- Lower deck of a six-armed drone; 50 a year.
- Datum: centre; arms every 60° from +x.
- Arm hinges: blocks on top, M3 screws 108 and 123 mm out, 17.2 mm either side of each arm's axis. Arm roots, 28 mm wide, swing down through the deck from 126 mm outward.
- Legs, below: 2.9 mm screws at x = ±66 and ±88, y = ±9. Landing: 97 N up and 16 N m each.
- Bay posts, below: M4 at (±68, -44), (±70, 56).
- Radio, below: M3 at (±22, -66), (±22, -20).
- Circuit board, on spacers above: six M3 screws from above, four on a 50 mm radius at ±30° and ±150°, two at (±21, 84).
- Looms pass at (0, -86), (0, 16) and (-40, 60).
- Each arm: 8 N m from thrust, shared with a like deck 38 mm above. Light rain.

Every neighbour meets this part on a flat face, so it is one laser-cut sheet, 2 mm 6061-T6, tumbled and anodised.

- An arm's 8 N m over 38 mm is 210 N in the plane of the sheet. Across a 44 mm finger less two screw holes that is 210 / (2 × 37) = 3 MPa. The legs, which bend the sheet, are the harder case and need a landing test.
- The outline is a star. Each finger reaches 141 mm and has a 28.4 mm notch, so the root swings through with 0.2 mm a side. Between the arms the edge draws in to 104 mm to save weight.
- The board's six screws need threads, which 2 mm of sheet holds poorly. They get 4.2 mm holes for clinch nuts; all other screws pass clearance holes.
- Looms pass a 56 x 22 mm slot and round holes of 44 and 14 mm.

The part in FreeCAD (millimetres):

```python
"""Lower plate."""

import math
import FreeCAD as App
import Part
from FreeCAD import Vector

ARMS = 6
PLATE_T = 2
PLATE_TIP, PLATE_TIP_W, PLATE_VALLEY = 141, 22, 104
FOLD_R = 134
ROOT_W = 28
ROOT_BACK = 8
CHEEK_T = 6
FOLD_PLAY = 0.2
CHEEK_Y = ROOT_W / 2 + FOLD_PLAY + CHEEK_T / 2
BLOCK_SCREWS = [(x, s * CHEEK_Y) for x in (-26, -11) for s in (-1, 1)]
POWER_BOARD_R = 50
TONGUE_SCREWS = [(-21, 84), (21, 84)]
LEG_BASE_SCREWS = [(x, y) for x in (66, 88) for y in (-9, 9)]
POSTS = [(s * x, y) for x, y in ((68, -44), (70, 56)) for s in (-1, 1)]


def sin(angle):
    return math.sin(math.radians(angle))


def cos(angle):
    return math.cos(math.radians(angle))


def tan(angle):
    return math.tan(math.radians(angle))


def ring_of(radius, count, start=0):
    return [(radius * cos(start + 360 * k / count), radius * sin(start + 360 * k / count)) for k in range(count)]


def bores(shape, d, z0, z1, places):
    return shape.cut([Part.makeCylinder(d / 2, z1 - z0, Vector(x, y, z0)) for x, y in places])


def outline(points):
    """A face through points; a third number rounds that corner, as far as its two sides have room."""
    corners = [Vector(p[0], p[1], 0) for p in points]
    ways = [(b - a).normalize() for a, b in zip(corners, corners[1:] + corners[:1])]
    turns = [math.degrees(ways[k - 1].getAngle(way)) for k, way in enumerate(ways)]
    wanted = [p[2] * tan(turn / 2) if len(p) == 3 else 0 for p, turn in zip(points, turns)]
    room = [min(1, ((corners[k] - corners[k - 1]).Length - 0.02) / max(wanted[k] + wanted[k - 1], 1e-6)) for k in range(len(points))]
    cuts = [wanted[k] * min(room[k], room[(k + 1) % len(points)]) for k in range(len(points))]
    ends = [(corner - ways[k - 1] * cuts[k], corner + ways[k] * cuts[k]) for k, corner in enumerate(corners)]
    edges = []
    for k, corner in enumerate(corners):
        edges.append(Part.LineSegment(ends[k - 1][1], ends[k][0]).toShape())
        if cuts[k] > 1e-3:
            inward = (ways[k] - ways[k - 1]).normalize()
            middle = corner + inward * (cuts[k] * tan(turns[k] / 4))
            edges.append(Part.Arc(ends[k][0], middle, ends[k][1]).toShape())
    return Part.Face(Part.Wire(edges))


def slot(length, width, height, x, y):
    """A slot along x, centred on (x, y)."""
    r, h = width / 2, (length - width) / 2
    a, b = Vector(x - h, y - r, 0), Vector(x + h, y - r, 0)
    c, d = Vector(x + h, y + r, 0), Vector(x - h, y + r, 0)
    wire = Part.Wire([
        Part.LineSegment(a, b).toShape(),
        Part.Arc(b, Vector(x + h + r, y, 0), c).toShape(),
        Part.LineSegment(c, d).toShape(),
        Part.Arc(d, Vector(x - h - r, y, 0), a).toShape(),
    ])
    return Part.Face(wire).extrude(Vector(0, 0, height))


CLINCH = {3: (4.2, 6.3, 1.5), 5: (6.4, 8.7, 2)}  # shank, body, height


def round_the_hub(points, start=0, step=60):
    return [(x * cos(a) - y * sin(a), x * sin(a) + y * cos(a), *rest) for a in range(start, start + 360, step) for x, y, *rest in points]


BLOCK_HOLES = round_the_hub([(FOLD_R + x, y) for x, y in BLOCK_SCREWS])
POWER_BOARD_HOLES = [p for p in ring_of(POWER_BOARD_R, ARMS, 30) if abs(p[0]) > 1] + TONGUE_SCREWS
RADIO_HOLES = [(x, y) for x in (-22, 22) for y in (-66, -20)]
COMMAND_WAY = (-40, 60)


def centre_plate():
    notch, back = ROOT_W / 2 + FOLD_PLAY, FOLD_R - ROOT_BACK
    finger = [(PLATE_TIP - 25, -PLATE_TIP_W - 2, 6), (PLATE_TIP, -PLATE_TIP_W, 3), (PLATE_TIP, -notch), (back, -notch)]
    side = [(PLATE_VALLEY * cos(30) + 26 * sin(30), -PLATE_VALLEY * sin(30) + 26 * cos(30), 6), *finger]
    face = outline(round_the_hub(side + [(x, -y, *r) for x, y, *r in reversed(side)]))
    return bores(face.extrude(Vector(0, 0, PLATE_T)), 3.4, 0, PLATE_T, BLOCK_HOLES)


plate = centre_plate()
plate = bores(plate, 4.5, 0, PLATE_T, POSTS)
plate = bores(plate, 3.4, 0, PLATE_T, [(s * x, y) for x, y in LEG_BASE_SCREWS for s in (-1, 1)] + RADIO_HOLES)
plate = plate.cut(slot(56, 22, PLATE_T, 0, -86))  # ways for the looms to the bay
plate = bores(plate, 44, 0, PLATE_T, [(0, 16)])
plate = bores(plate, 14, 0, PLATE_T, [COMMAND_WAY])
plate = bores(plate, CLINCH[3][0], 0, PLATE_T, POWER_BOARD_HOLES)

result = plate
Part.show(result)
```
